- Holds a rubber glove on the neck of a glove port, gas-tight, inside an acid cabinet.
- The neck is an upright oval, 142 × 262 mm outside, with straight flanks 120 long. Distances run along it from its flange.
- A groove from 14 to 19 mm, 2 deep, takes the glove's bead, which is 5 wide and 5 thick. From there to the neck's end at 26 the cuff is 2 thick.
- The part goes on the neck before the glove, and waits between flange and bead until the glove is on. It then slides over the bead and is tightened from inside the opened door.
- It must press evenly all round, flanks included.
- A push of 300 N into the glove must not pull the cuff off.
- Acid and ammonia fumes. Gloves are changed about twice a year.
- Yearly need: 80.

A thin band under tension presses only where it curves, and would leave the 120 mm flanks loose. So this is a stiff ring, 12 mm thick and nearly 19 wide, slit at the top and drawn together by one M5 screw through two ears. It is routed from PVC, which stands the fumes and is about twice as stiff as polypropylene.

The main bore is 146.4 across the flanks. Over the groove's floor of 138 that leaves 4.2 for the 5 mm bead, a squeeze of 16%, and the 8 mm slit lets the screw add a little more. Spread round the neck's 690 mm, a 300 N push is 0.4 N/mm.

A lip 3 thick, with a bore of 142.6, just slides on the neck. It hooks behind the bead, so the ring can't slip off the open end. A 1.5 chamfer on the other side leads the ring over the bead. With 12 of thickness it fits the 14 mm waiting space.

The ring alone wouldn't press all round, for it has nothing to bear on the bead across the slit. The lip lands on the neck once the slit has closed by about 2 mm, so some 6 mm of bead at the top would stay bare and might leak. A tongue therefore lies under the slit: a PVC strip 0.5 thick, 7 wide and 40 long with rounded edges, laid in the main bore next to the lip. It is cemented on the side of the screw's thread only, and its other end slides in the bore as the slit closes. That leaves the bead 3.7 there, a squeeze of 26%. The bead pushes back with some 3 N/mm, which bows the strip by less than 0.1 over the 6 mm.

CAD program (FreeCAD, mm):

```python
"""Cuff clamp. A slit ring, stiff enough to press the straight flanks. It waits against the port's flange while the glove is put on.
z = 0 is the lip's face, which looks at the flange and stands 11 from it once the ring is on the bead."""

import FreeCAD as App
import Part
from FreeCAD import Vector

M5 = (5, 0.8)
CLEAR = {3: 3.4, 4: 4.5, 5: 5.5, 6: 6.6, 8: 8.5}  # clearance holes
PORT_RUN = 120  # straight part of the oval
PORT_RING = 184
PORT_COLLAR = 142
CUFF_BORE, CUFF_LIP, CUFF_RING_T = 146.4, 3, 12  # the clamp squeezes the bead by 16% into its groove, and its lip hooks behind the bead
CUFF_EARS, CUFF_SLIT, CUFF_SCREW = (40, 24), 8, (PORT_RUN + PORT_RING) / 2 + 7
LEAD_IN = 1.5
TONGUE, TONGUE_GAP = (40, 7, 0.5), 0.1  # strip under the slit: long, wide, thick; its sliding end is drawn so far off the bore and the lip, and thinner than the real strip by as much. Its rounded edges aren't drawn
CUFF_BOLT = Vector(CUFF_EARS[0] / 2, CUFF_SCREW, CUFF_RING_T / 2)


def drill(place, d, depth):
    return Part.makeCylinder(d / 2, depth, place, Vector(-1, 0, 0))


def block(across, up, z0, z1, at=(0, 0)):
    corner = Vector(at[0] - across / 2, at[1] - up / 2, z0)
    return Part.makeBox(across, up, z1 - z0, corner)


def oval(width, z0, z1):
    """The upright oval of a glove port."""
    r, y = width / 2, PORT_RUN / 2
    outline = Part.Wire([
        Part.LineSegment(Vector(r, -y, z0), Vector(r, y, z0)).toShape(),
        Part.Arc(Vector(r, y, z0), Vector(0, y + r, z0), Vector(-r, y, z0)).toShape(),
        Part.LineSegment(Vector(-r, y, z0), Vector(-r, -y, z0)).toShape(),
        Part.Arc(Vector(-r, -y, z0), Vector(0, -y - r, z0), Vector(r, -y, z0)).toShape(),
    ])
    return Part.Face(outline).extrude(Vector(0, 0, z1 - z0))


part = oval(PORT_RING, 0, CUFF_RING_T)
part = part.fuse(block(*CUFF_EARS, 0, CUFF_RING_T, (0, CUFF_SCREW))).removeSplitter()

# upright edges of the ears, at their corners and where they meet the ring
corners = [
    e for e in part.Edges
    if e.BoundBox.ZLength > CUFF_RING_T - 0.01
    and abs(abs(e.CenterOfMass.x) - CUFF_EARS[0] / 2) < 0.01
]
part = part.makeFillet(4, corners)

part = part.cut(oval(PORT_COLLAR + 0.6, 0, CUFF_LIP))
part = part.cut(oval(CUFF_BORE, CUFF_LIP, CUFF_RING_T))

top = max(part.Faces, key=lambda f: f.CenterOfMass.z)
mouth = [w for w in top.Wires if not w.isSame(top.OuterWire)][0]
part = part.makeChamfer(LEAD_IN, mouth.Edges)

part = part.cut(block(CUFF_SLIT, PORT_RUN, 0, CUFF_RING_T, (0, CUFF_SCREW)))
part = part.cut(drill(CUFF_BOLT, CLEAR[5], CUFF_EARS[0] / 2))
part = part.cut(drill(CUFF_BOLT, M5[0], CUFF_EARS[0]))

# the tongue presses the bead across the slit; its left end is cemented to the bore, and its right end slides there
length, width, thickness = TONGUE
z0 = CUFF_LIP + TONGUE_GAP
z1 = z0 + width
for outside, x0, x1 in (
    (CUFF_BORE + 1, -length / 2, -CUFF_SLIT / 2),  # runs into the ring, so that the two are one solid
    (CUFF_BORE - 2 * TONGUE_GAP, -CUFF_SLIT / 2, length / 2),
):
    strip = oval(outside, z0, z1).cut(oval(CUFF_BORE - 2 * thickness, z0, z1))
    part = part.fuse(strip.common(block(x1 - x0, PORT_RUN, 0, CUFF_RING_T, ((x0 + x1) / 2, CUFF_SCREW))))

result = part
Part.show(result)
```
